Two shafts in a mower's knife drive end in an M10 thread, and the parts on them must be kept from coming off. One design should serve both.

- Crankshaft: 30 mm. The eccentric on it stands 0.5 mm past its end and must be clamped lengthwise with 15 kN.
- Rocker pin: 30 mm. The bronze bush on it has an end face of 39 mm outside diameter, ends just short of the pin's end and must stay free to turn.
- Screw: M10 × 20 cap screw with a 16 mm head, in a thread 20 mm deep.
- The crank turns at 900 rpm, with grass and dust about.
- 160 a year.

One ring does both jobs, because both shafts are 30 mm thick. An outside diameter of 40 mm covers the bush's 39 mm face and gives a 5 mm wide seat round most of the crankshaft; on the eccentric's thin side it is about 3 mm.

Thickness comes from the clamped end. There the screw's head pulls at a mean radius of about 6.7 mm while the rim rests at 17.5 mm. That bends the ring with 15,000 × 10.75 / π = 51 Nm, and over a section of 174 mm³ it gives 295 MPa. S355 carries this at 6 mm; 5 mm would reach 425 MPa and dish.

The 11 mm hole clears the screw, which still has 14 mm of thread in the rocker pin and 13.5 mm in the crankshaft. Flat faces and loose tolerances need no turning, so it is laser-cut from plate and zinc plated.

The model, in build123d:

```python
"""End washer."""

from build123d import *

CLEAR = {3: 3.4, 4: 4.5, 5: 5.5, 6: 6.6, 8: 9, 10: 11, 12: 13.5, 14: 15, 16: 17.5}
WASHER_T = 6


def disc(d, at=(0, 0), plane=Plane.XY):
    return Face(Wire.make_circle(d / 2, plane.shift_origin(plane.from_local_coords((*at, 0)))))


def bosses(d, points, z0, z1, plane=Plane.XY, mode=Mode.ADD):
    extrude([disc(d, p, plane.offset(z0)) for p in points], z1 - z0, mode=mode)


def boss(d, z0, z1, plane=Plane.XY):
    bosses(d, [(0, 0)], z0, z1, plane)


def holes(d, points=((0, 0),), z0=-1, z1=30, plane=Plane.XY):
    bosses(d, points, z0, z1, plane, Mode.SUBTRACT)


bore = CLEAR[10]
d = 40
length = WASHER_T
edge = 0

with BuildPart() as p:
    boss(d, 0, length)
    holes(bore, z1=length)
    if edge:
        chamfer(p.edges().filter_by(GeomType.CIRCLE), edge)

result = p.part
```
